Two part trays sit in a nest, and this deck carries the nest on a slide that moves 227 mm under a pick-up nozzle. From the nest's centre, its spine of 188 x 31 mm has M4 screws on its centreline 25 and 75 mm to each side, and its two cross arms, 20 mm wide, lie 50 mm to each side and reach 43 mm front and back; underneath, a riser of 30 x 12 mm offers M4 threads 10 mm to each side and 18.5 mm in front, and two pillars of 14 x 12 mm take M4 screws 38 mm to each side and 23 mm behind. We need 40 a year, stiff enough that trays hardly sink when an air slide presses on them with its full 50 N, 87 mm from the middle.

The trays reach far beyond the three supports, so the deck is sized for stiffness. It is milled from 6061-T6, 8 mm thick, and anodised. With 50 N acting 87 − 15 = 72 mm outside the riser, and no help from the pillars, the 40 mm wide strip bends by about 50 x 72³ / (3 x 69,000 x 40 x 8³ / 12) = 0.05 mm, before counting the nest's own stiffness.

The main strip is 188 x 40 mm, as long as the nest and deep enough to cover the riser. Only the middle 90 mm runs 13.5 mm further back, to reach the pillars. The two inside corners have 3.5 mm radii for the cutter.

The four screws into riser and pillars sit in counterbores 4.5 mm deep, so their 4 mm heads stay below the surface. They must, because the nest's arms and spine lie partly over them. Four M4 threads through the plate hold the nest.

The model, in CadQuery:

```python
"""Tray deck, with its underside on z = 0. The nest's centre is at x = 0, y = -46.5, and +y runs to the front."""

import cadquery as cq

CLEAR = {3: 3.4, 4: 4.5, 5: 5.5, 6: 6.6, 8: 9, 10: 11}
COUNTERBORE = {3: 6, 4: 8, 5: 10, 6: 11, 8: 15, 10: 17}
SINK = 4.5
TRAY_RAIL_Y = -69.5
WING_L = 90
PILLARS = (-38, 38)
PILLAR_W = 12
RISER_Y = -28
RISER_SCREWS = (-10, 10)
DECK_T = 8
DECK_L = 188
NEST_W = 31
NEST_SCREWS = (-75, -25, 25, 75)
TRAY_Y = -46.5


def block(x0, x1, y0, y1, z0, z1):
    """A box between two values on each axis."""
    return (
        cq.Workplane("XY", origin=(x0, y0, z0))
        .box(x1 - x0, y1 - y0, z1 - z0, centered=False)
    )


front = TRAY_Y - NEST_W / 2  # the main strip's back edge, on the pillars' side

deck = block(-DECK_L / 2, DECK_L / 2, front, RISER_Y + PILLAR_W / 2, 0, DECK_T)
deck = deck.union(block(-WING_L / 2, WING_L / 2, TRAY_RAIL_Y - PILLAR_W / 2, TRAY_Y, 0, DECK_T))
deck = (
    deck.edges("|Z")
    .edges(cq.selectors.BoxSelector(
        (-WING_L / 2 - 1, front - 1, 0), (WING_L / 2 + 1, front + 1, DECK_T)
    ))
    .fillet(3.5)
)
deck = (
    deck.faces(">Z").workplane(origin=(0, 0, 0))
    .pushPoints([(x, TRAY_RAIL_Y) for x in PILLARS] + [(x, RISER_Y) for x in RISER_SCREWS])
    .cboreHole(CLEAR[4], COUNTERBORE[4], SINK)
)
deck = (
    deck.faces(">Z").workplane(origin=(0, 0, 0))
    .pushPoints([(x, TRAY_Y) for x in NEST_SCREWS])
    .hole(4)
)

result = deck
```
